Oil in a prosthetic knee's damper must pass one way almost freely and not at all the other way. This part is the moving element of that valve. Datum: its seat.

- Seat: the flat end of a sleeve, bore 8 mm, flat out to 9.4 mm diameter.
- It moves in a round room 11.6 mm across, and may drop 0.8 mm from the seat onto a ledge whose hole is 10.4 mm across.
- A coil spring, 8 mm outside, presses it to the seat with 1.1 N.
- Closed: 185 bar across it, from the spring side.
- Open: oil comes out of the sleeve and must get round it.
- Thickness up to 1.2 mm.
- Mineral oil, up to 95 °C; two cycles per step, as the knee bends and straightens once under the wearer and once in its swing. 300 a year.

Closed, the disc is a plate over an 8 mm hole. At 1 mm thick it carries 1.24 × 18.5 × (4 / 1)² = 367 MPa. Half the thickness would give four times that, so I stay at 1 mm, in hard stainless spring steel 301, which also stands the constant tapping on its seat.

The core is 9.2 mm across and overlaps the hole by 0.6 mm all round. Three lobes reach out to 11.4 mm. They guide the disc with 0.1 mm of play on each side and land on the ledge when it opens; the oil passes between them.

A flat blank with no bends is laser cut from sheet. The core's cut edge lies on the seat's flat, where a burr would hold the disc off and let oil back under load, so both faces are then lapped flat and free of burrs. The spring's 1.1 N on the 50 mm² hole lets it open at 0.2 bar.

The part in FreeCAD (millimetres):

```python
"""Check valve disc. Three lobes guide it, and the oil passes between them.

z = 0 is the face on the spring; the face on the seat is at z = 1."""

import FreeCAD as App
import Part
from FreeCAD import Vector
from math import cos, radians, sin

DISC_D = 11.4
DISC_CORE_D = 9.2
DISC_T = 1
DISC_LOBE = 28


def polar(radius, angle):
    return Vector(radius * cos(radians(angle)), radius * sin(radians(angle)), 0)


def arc(radius, start, end):
    return Part.Arc(polar(radius, start), polar(radius, (start + end) / 2), polar(radius, end)).toShape()


edges = []
for at in (90, 210, 330):
    lobe_start, lobe_end = at - DISC_LOBE / 2, at + DISC_LOBE / 2
    core_start, core_end = at + DISC_LOBE, at + 120 - DISC_LOBE
    edges += [
        arc(DISC_D / 2, lobe_start, lobe_end),
        Part.LineSegment(polar(DISC_D / 2, lobe_end), polar(DISC_CORE_D / 2, core_start)).toShape(),
        arc(DISC_CORE_D / 2, core_start, core_end),
        Part.LineSegment(polar(DISC_CORE_D / 2, core_end), polar(DISC_D / 2, lobe_start + 120)).toShape(),
    ]

result = Part.Face(Part.Wire(edges)).extrude(Vector(0, 0, DISC_T))
Part.show(result)
```
